- Four of these uprights carry the two-level cabin of a delivery robot: 8,000 a year.
- Heights are from the top of the floor plate. The top plate's underside is at 525 mm.
- Each end is fixed through a 5.5 mm hole. The clamped sheet is 5 mm thick below and 3 mm above.
- A middle shelf has its underside at 260.5 mm. Its support fixes to one face of the post at 248.5 mm: the rear face on the front pair, the front face on the rear pair.
- The robot's head fixes to the outboard face at 511 mm.
- The shelf's opening leaves the post 21 mm from front to back.
- Loads: 100 N of goods on the shelf, and a 100 N push at the head shared by the four posts.
- Dry indoor use. Weight this high up makes the robot easier to tip.

Fixings on different faces, and on opposite faces for front and rear posts, would mean two drilled versions. A 20 × 20 mm profile with a 6 mm slot in all four sides serves every position, and M4 slot nuts slide in from the end to any height, without drilling.

6063-T6 extrusion keeps the weight down. A quarter of the push is 25 N; on 525 mm, with no help from the top plate, it gives 13 N m. The section modulus is about 750 mm³, so the stress is about 18 MPa.

The only work is to saw the bar to 525 mm and tap the core M5, 16 mm deep, at both ends. An M5 × 16 screw then engages 11 mm below and 13 mm above. The sawn length sets the height of the cabin, so all four must be cut to the same stop.

The model, in FreeCAD:

```python
"""Cabin post."""

import FreeCAD as App
import Part
from FreeCAD import Vector

MID_SEAM = 631
DOOR_PLAY = 1
FLOOR_Z = 369  # top of the floor plate; the top plate is its image about the middle seam, raised by the doors' end play
TOP_Z = 2 * MID_SEAM - FLOOR_Z + DOOR_PLAY
POST = 20
POST_CORE = 4.2
POST_THREAD = 5
POST_TAP = 16


def symmetric(right):
    corners = [*right, *[(-x, y) for x, y in reversed(right)]]
    points = [Vector(x, y, 0) for x, y in corners]
    return Part.Face(Part.makePolygon(points + points[:1]))


def post(length):
    """20 x 20 profile, slot 6."""
    body = Part.makeBox(POST, POST, length, Vector(-POST / 2, -POST / 2, 0))
    body = body.makeFillet(1, [e for e in body.Edges if abs(e.Length - length) < 1e-6])
    slot = symmetric([(2.9, 4), (5.5, 6.6), (5.5, 8.2), (3.1, 8.2), (3.1, 11)]).extrude(Vector(0, 0, length))
    for i in range(4):
        body = body.cut(slot.rotated(Vector(0, 0, 0), Vector(0, 0, 1), 90 * i))
    return body.cut(Part.makeCylinder(POST_CORE / 2, length))


length = TOP_Z - FLOOR_Z

profile = post(length)
for z in (0, length):
    profile = profile.cut(Part.makeCylinder(POST_THREAD / 2, 2 * POST_TAP, Vector(0, 0, z - POST_TAP)))

result = profile
Part.show(result)
```
